- Under a cleaning robot's lid lies a flat steel deck with tank necks in it. A rim must hold a litre of spilled water there until it drains, away from the electrics behind.
- Datum: deck's top face; x left, y rearward from the drive axle, mm.
- Deck edge: x ±210 from y −322 to 50, and ahead of that slanting in to x ±117, y −419.
- Inside the rim: drain at x 195, y −171, whose flange reaches x 204.5; lid hinge plate, foot ending at y 11.
- Outside the rim: hose grommet, 20 across, at x −184, y 46; screen support from y 64.
- Fixed for life; detergent water.
- 1,500 robots a year.

The rim is split on the robot's middle line. Each half is the same piece, because a plain strip turned over becomes its own mirror image. So one bending set-up makes all 3,000.

It is 12 × 3 mm S235 flat bar, set on edge and bent at three corners. The long side's outer face is at x 208. That leaves 2 mm of deck for a weld seam outside, and 0.5 mm to the drain's flange inside. The rear leg at y 31 passes between the hinge plate's foot and the hose grommet. The slanted front corner follows the deck's edge.

The full rim encloses about 0.176 m². Even with the necks and fittings taken off, 12 mm of height holds more than 1.5 litres. The bar is stitch welded, its seam sealed, and coated with the deck.

The model, in build123d:

```python
"""Coaming. Half of the rim; the other half is the same piece turned over. Here z = 0 is at half the bar's height, 6 mm above the deck's top face."""

import math
from build123d import *

def bent(plane, path, t):
    """The section of a sheet of thickness t, bent along the middle line path with an inner radius of t."""
    path = [Vector(p) for p in path]
    ways = [(b - a).normalized() for a, b in zip(path, path[1:])]
    sides = [Vector(-w.Y, w.X) for w in ways]
    mitres = [sides[0], *((a + b) / (1 + a.dot(b)) for a, b in zip(sides, sides[1:])), sides[-1]]
    with BuildSketch(plane) as section:
        Polygon(*[p - m * t / 2 for p, m in zip(path, mitres)], *[p + m * t / 2 for p, m in zip(path, mitres)][::-1], align=None)
        for p, m, a, b in zip(path[1:], mitres[1:], ways, ways[1:]):
            inward = m * math.copysign(t / 2, a.cross(b).Z)
            fillet(section.vertices().sort_by_distance(p + inward)[0], t)
            fillet(section.vertices().sort_by_distance(p - inward)[0], 2 * t)
    return section.sketch


COAMING, COAMING_T, COAMING_H = [(0, -416), (115, -416), (206.5, -320), (206.5, 31), (0, 31)], 3, 12

with BuildPart() as coaming:
    extrude(bent(Plane.XY, COAMING, COAMING_T), COAMING_H / 2, both=True)

result = coaming.part
```
